- Roof and sides of a drone's battery box, over a drawer that slides in sideways. Depths run down from the axis of the 60 mm tube above.
- End plates: inner faces 185 mm apart. Each takes four 3 mm rivets, 67 mm either side of the middle, at depths of 46 and 72 mm.
- Equipment bands set the roof's top at 34 mm.
- Circuit board: 182 x 72 mm, its upper face at 44 mm, on four M3 screws in a 152 x 62 mm pattern.
- Drawer: 173 mm wide, its side walls' tops at 102.1 mm and the tops of its two end rails at 101.7 mm. It enters from one side and must stop at the other.
- The 2.5 kg drawer can strike the stop at five times its weight, about 120 N.
- Rain from above; 400 a year.

One folded sheet can be roof, rain cover and drawer stop at once. I use 1 mm 5052-H32, which bends well, cut by laser. At 400 a year, a press tool wouldn't pay.

The roof is 152 mm wide over the board. Below 83 mm, both sides slope out at 45 degrees to 176 mm, to reach over the drawer. The two skirts differ. The outer one ends at 101 mm, so the drawer's rails pass 0.7 mm beneath it. The inner one runs down to 109 mm and overlaps the drawer's wall by 6.9 mm, which makes it the stop. At 120 N on its edge, 26 mm below the upper bend, that bend sees about 100 MPa, half the alloy's yield.

Four 15 mm flanges turn in behind the end plates for the rivets. The roof stops 0.5 mm short of each end plate, and its bent corners 2 mm short; left open, these slots would let rain run in beside the board. So once the end plates are riveted on, both ends and all four corners are closed with a bead of neutral-cure silicone of the alkoxy kind, which doesn't corrode the board's copper, as the oxime kind can. The bead runs on down the sides to the foot of the shoulders, at 95 mm, as these have the same gaps, and it fills the 1.5 mm relief slots at the top of each end plate. Four 4.2 mm holes take clinched standoffs for the board, so no screw heads stand on the roof. The sheet is brushed, as it is too thin and large to tumble, then anodised.

The model, in OpenSCAD:

```openscad
/* Box hood. Roof, sides and shoulders between the two ends; it holds the pack board on four clinched standoffs. */

$fn = 96;

BEAM = 60;
HALF = BEAM / 2;
CLAMP_FLOOR = 4;
BOX_L = 188;
BOX_W = 176;
HOOD_T = 1;
END_T = 1.5;
BOX_BEND_R = 1;
HOOD_TOP = HALF + CLAMP_FLOOR;
HOOD_W = 152;
HOOD_SHOULDER = 83;
SKIRT_LOW = [109, 101];  // the tub passes under the outer skirt, and stops at the longer inner one
CORNER_FLANGE = 15;
CORNER_SHORT = 3;
RIVET_HOLE = 3.2;
RIVET_IN = 9;
HOOD_RIVETS_AT = [46, 72];
PACK_BOARD_HOLES = [152, 62];
STANDOFF_D = 4.2;
SIDES = [-1, 1];
HOOD_FLARE = (BOX_W - HOOD_W) / 2;
eps = 0.1;

// Middle of the sheet, at the sharp corners
x = BOX_L / 2 - END_T - HOOD_T / 2;
y = (HOOD_W - HOOD_T) / 2;
top = HOOD_TOP + HOOD_T / 2;
bend = BOX_BEND_R + HOOD_T / 2;
below = max(SKIRT_LOW) + 10;

// Section inside one skin of the sheet, which lies that far out from its middle
module skin(out) {
    convex = bend + out;
    concave = bend - out;
    offset(r = convex) offset(delta = -convex)
        offset(r = -concave) offset(delta = concave + out)
            polygon([
                [-y, -top], [-y, -HOOD_SHOULDER],
                [-y - HOOD_FLARE, -HOOD_SHOULDER - HOOD_FLARE], [-y - HOOD_FLARE, -below],
                [y + HOOD_FLARE, -below], [y + HOOD_FLARE, -HOOD_SHOULDER - HOOD_FLARE],
                [y, -HOOD_SHOULDER], [y, -top]
            ]);
}

// Roof, sides, shoulders and skirts, seen along the box
module section() {
    intersection() {
        difference() {
            skin(HOOD_T / 2);
            skin(-HOOD_T / 2);
        }
        union() {
            translate([-BOX_W, -SKIRT_LOW[0]]) square([BOX_W, SKIRT_LOW[0]]);
            translate([0, -SKIRT_LOW[1]]) square([BOX_W, SKIRT_LOW[1]]);
        }
    }
}

// The sides and their bends end where the flanges start to bend
module corner_relief() {
    setback = bend * tan(45 / 2) * sin(45);
    root = [y + setback, -HOOD_SHOULDER - setback];  // square across the start of the shoulder
    inner = y - bend;
    outer = y + 4;
    translate([x - bend, 0, 0])
        rotate([90, 0, 90])
            linear_extrude(bend + eps)
                polygon([
                    [inner, -HOOD_TOP + 1],
                    [inner, root[1] + inner - root[0]],
                    [outer, root[1] + outer - root[0]],
                    [outer, -HOOD_TOP + 1]
                ]);
}

module rounded_rectangle(size, r) {
    offset(r = r) square([size[0] - 2 * r, size[1] - 2 * r], center = true);
}

// The sides with the flanges at both of their ends
module flanges() {
    low = HOOD_SHOULDER - CORNER_SHORT;
    translate([0, 0, -low])
        linear_extrude(low - top - CORNER_SHORT)
            difference() {
                rounded_rectangle([2 * x + HOOD_T, 2 * y + HOOD_T], BOX_BEND_R + HOOD_T);
                rounded_rectangle([2 * x - HOOD_T, 2 * y - HOOD_T], BOX_BEND_R);
                square([BOX_L + 2, 2 * (y - CORNER_FLANGE)], center = true);
            }
}

difference() {
    union() {
        // The flanges touch the end plates. Roof, corners and shoulders stop short of them, and are sealed there with silicone after riveting
        difference() {
            rotate([90, 0, 90])
                linear_extrude(2 * x, center = true)
                    section();
            for (end = [0, 1], hand = [0, 1])
                mirror([end, 0, 0]) mirror([0, hand, 0]) corner_relief();
        }
        flanges();
    }

    // Rivets to the end plates
    for (s = SIDES, depth = HOOD_RIVETS_AT)
        translate([0, s * (HOOD_W / 2 - RIVET_IN), -depth])
            rotate([0, 90, 0])
                cylinder(d = RIVET_HOLE, h = BOX_L + 2, center = true);

    // Standoffs of the pack board
    for (i = SIDES, j = SIDES)
        translate([i * PACK_BOARD_HOLES[0] / 2, j * PACK_BOARD_HOLES[1] / 2, -top])
            cylinder(d = STANDOFF_D, h = HOOD_T + 2 * eps, center = true);
}
```
